- Shows the reading on a round dash gauge, seen at a glance against a white dial.
- Datum: the pointer's back face, on the axis of its hub.
- Hub: a round seat 3.1 mm across, with a 5.6 mm cap in front and a collar behind, staked out to 4 mm.
- Dial face: 1.15 mm behind datum. Heavy ticks start at radius 15.8 mm, light ones at 17 mm.
- A surrounding ring has a window of 19.55 mm radius, and the axis may sit 0.5 mm off its centre. At six o'clock a lobe reaches in to 18 mm radius; the pointer never gets there, as the movement stops it about 155 degrees either side of twelve.
- Glass: 1.85 mm in front of datum.
- It turns through 261 degrees, driven by a very weak movement in a car that shakes, so weight and imbalance both cost accuracy.
- 20,000 a year.

Low inertia comes first, so the pointer is 0.3 mm 5052-H32 aluminium, blanked in a compound die and painted black. The work-hardened temper helps so thin a blade stay flat.

The tip reaches 18.6 mm. That overlaps even the light ticks by 1.6 mm and leaves 0.95 mm to the ring wherever it turns, more than the 0.5 mm the axis may be off. It narrows to 0.5 mm for reading, while a 3 mm wide spade further in catches the eye.

The crescent tail, 12 mm long, balances most of the blade's moment. Its horns are rounded, as sharp points would wear the die and hold paint badly. The stem is 1.1 mm wide, over three thicknesses, so it punches cleanly.

A 5.6 mm disc matches the hub's cap. Its 3.2 mm hole leaves 1.2 mm of metal all round. The cap covers all of it, and the staked collar grips the inner 0.4 mm from behind.

The model, in FreeCAD:

```python
"""Pointer."""

import math

import FreeCAD as App
import Part
from FreeCAD import Vector

POINTER_TIP, TIP_W, STEM_W, CENTRE_D = 18.6, 0.5, 1.1, 5.6
SPADE_AT, SPADE_R, SPADE_SLOPE, NECK_AT, NECK_W = 12.2, 1.5, 22, 16, 0.9
MOON_AT, MOON_R, BITE_AT, BITE_R = -9.75, 2.8, -11.65, 1.7
POINTER_T = 0.3
HUB_SEAT = 3.2


def polar(radius, angle):
    a = math.radians(angle)
    return Vector(radius * math.cos(a), radius * math.sin(a), 0)


spade_centre = Vector(SPADE_AT, 0, 0)
shoulder_angle = 90 - SPADE_SLOPE
shoulder = spade_centre + polar(SPADE_R, shoulder_angle)
neck = Vector(NECK_AT, NECK_W / 2, 0)
tip = Vector(POINTER_TIP - TIP_W / 2, TIP_W / 2, 0)

# hollow flank, tangent to the round of the spade at the shoulder
normal = polar(1, shoulder_angle)
chord = neck - shoulder
flank_r = chord.dot(chord) / (2 * chord.dot(normal))
flank_centre = shoulder + normal * flank_r
flank_mid = flank_centre + ((shoulder + neck) * 0.5 - flank_centre).normalize() * flank_r

back = Part.Arc(
    Vector(shoulder.x, -shoulder.y, 0), Vector(SPADE_AT - SPADE_R, 0, 0), shoulder
).toShape()
flank = Part.Arc(shoulder, flank_mid, neck).toShape()
taper = Part.LineSegment(neck, tip).toShape()
nose = Part.Arc(tip, Vector(POINTER_TIP, 0, 0), Vector(tip.x, -tip.y, 0)).toShape()
lower_taper, lower_flank = [
    edge.mirror(Vector(0, 0, 0), Vector(0, 1, 0)) for edge in (taper, flank)
]
outline = Part.Wire([back, flank, taper, nose, lower_taper, lower_flank])
spade = Part.Face(outline).extrude(Vector(0, 0, POINTER_T))

stem = Part.makeBox(SPADE_AT - MOON_AT, STEM_W, POINTER_T, Vector(MOON_AT, -STEM_W / 2, 0))
moon = Part.makeCylinder(MOON_R, POINTER_T, Vector(MOON_AT, 0, 0))
# turned so that its seam lies outside the moon
bite = Part.makeCylinder(BITE_R, POINTER_T, Vector(BITE_AT, 0, 0)).rotated(
    Vector(BITE_AT, 0, 0), Vector(0, 0, 1), 180
)
centre = Part.makeCylinder(CENTRE_D / 2, POINTER_T)
hub_hole = Part.makeCylinder(HUB_SEAT / 2, POINTER_T)

pointer = spade.multiFuse([stem, moon]).cut(bite).removeSplitter()
horns = [edge for edge in pointer.Edges if edge.BoundBox.XMax < BITE_AT]
pointer = pointer.makeFillet(POINTER_T / 2, horns)  # rounded horns
pointer = pointer.fuse(centre).cut(hub_hole).removeSplitter()

result = pointer
Part.show(result)
```
